Two motor leads, 6.5 and 5 mm thick, loop over a robot's wrist joint and enter it through a steel ring; they need a smooth lining there, since the joint swings through 255° all day. The ring's outer face is z = 0. It is Ø84 outside and Ø60 inside, 11.7 deep, and has screw pockets in its face that reach out to radius 38.75. Inside, the leads come to 27.5 mm from the axis. Outside, they sweep across the face between z 2.5 and 9. The lining must stay in place by itself in a dry, closed case, and 400 are used each year.

The leads slide on this piece, so it is acetal, which is slippery and soft on their jackets. It is turned from tube with light cuts, as the walls are thin.

The bore is turned to Ø56.3, and pressing in closes it by about 0.3 mm. The Ø56 that remains leaves 0.5 mm beyond the leads' widest path, and the wall is 2 mm. Outside it measures Ø60.3, so 0.3 mm of interference holds it in the ring without screws or glue; that is 0.5% over the ring, as is usual for acetal bushes. On this diameter acetal shrinks about 0.006 mm more than steel for each degree, so with only 0.1 mm, 17° of cooling would set the sleeve loose, and creep would do so sooner. 0.3 mm lasts through 50° of cooling, and through 25° once creep has taken half of it. The sleeve goes 8.7 mm deep and stops short of the ring's inner end.

A flange of Ø84 covers the screw pockets, whose edges would catch the leads. It is 1.5 thick: the leads pass from z 2.5, so 1 mm stays free. The mouth opens in two tapers from Ø56.3 to Ø60 over the last 2 mm, and a lead that bends from the face into the bore meets no sharp corner.

CAD program (OpenSCAD, mm):

```openscad
// Stub sleeve. It lines the steel ring, here called the stub shaft, whose outer face (z = 0 in the brief) lies at z = 72.2; +z points out of the ring.

$fn = 192;

TINE_GAP = [-63, 64];
J5_BEARING = [80, 95, 7];
J5_BEARING_FROM = TINE_GAP[1];
STUB_FROM = 60.5;
STUB_BORE = 60;
STUB_END = J5_BEARING_FROM + J5_BEARING[2];
SLEEVE_FACE = STUB_END + 2.7;  // a smooth sleeve covers the stub shaft's bore and screws, where the J6 leads loop round the axis
SLEEVE_PRESS = 0.3;  // interference in the stub shaft, 0.5% for acetal; pressing in closes the sleeve's bore by about as much
EDGE = 0.4;  // chamfer on the outside corners
FLANGE = 84;
FLANGE_FROM = STUB_END + 1.2;

// (diameter, station) points
SLEEVE_OUTSIDE = [
    [STUB_BORE + SLEEVE_PRESS - 2 * EDGE, STUB_FROM + 3],
    [STUB_BORE + SLEEVE_PRESS, STUB_FROM + 3 + EDGE],
    [STUB_BORE + SLEEVE_PRESS, FLANGE_FROM],
    [FLANGE - 2 * EDGE, FLANGE_FROM],
    [FLANGE, FLANGE_FROM + EDGE],
    [FLANGE, SLEEVE_FACE - EDGE],
    [FLANGE - 2 * EDGE, SLEEVE_FACE]
];
SLEEVE_INSIDE = [
    [STUB_BORE - 4 + SLEEVE_PRESS, STUB_FROM + 3],
    [STUB_BORE - 4 + SLEEVE_PRESS, SLEEVE_FACE - 2],
    [STUB_BORE - 3, SLEEVE_FACE - 0.7],
    [STUB_BORE, SLEEVE_FACE]
];

// Revolves what lies between two runs of (diameter, station) points.
module turned(outside, inside) {
    back = [for (i = [len(inside) - 1 : -1 : 0]) inside[i]];
    rotate_extrude()
        polygon([for (p = concat(outside, back)) [p[0] / 2, p[1]]]);
}

turned(SLEEVE_OUTSIDE, SLEEVE_INSIDE);
```
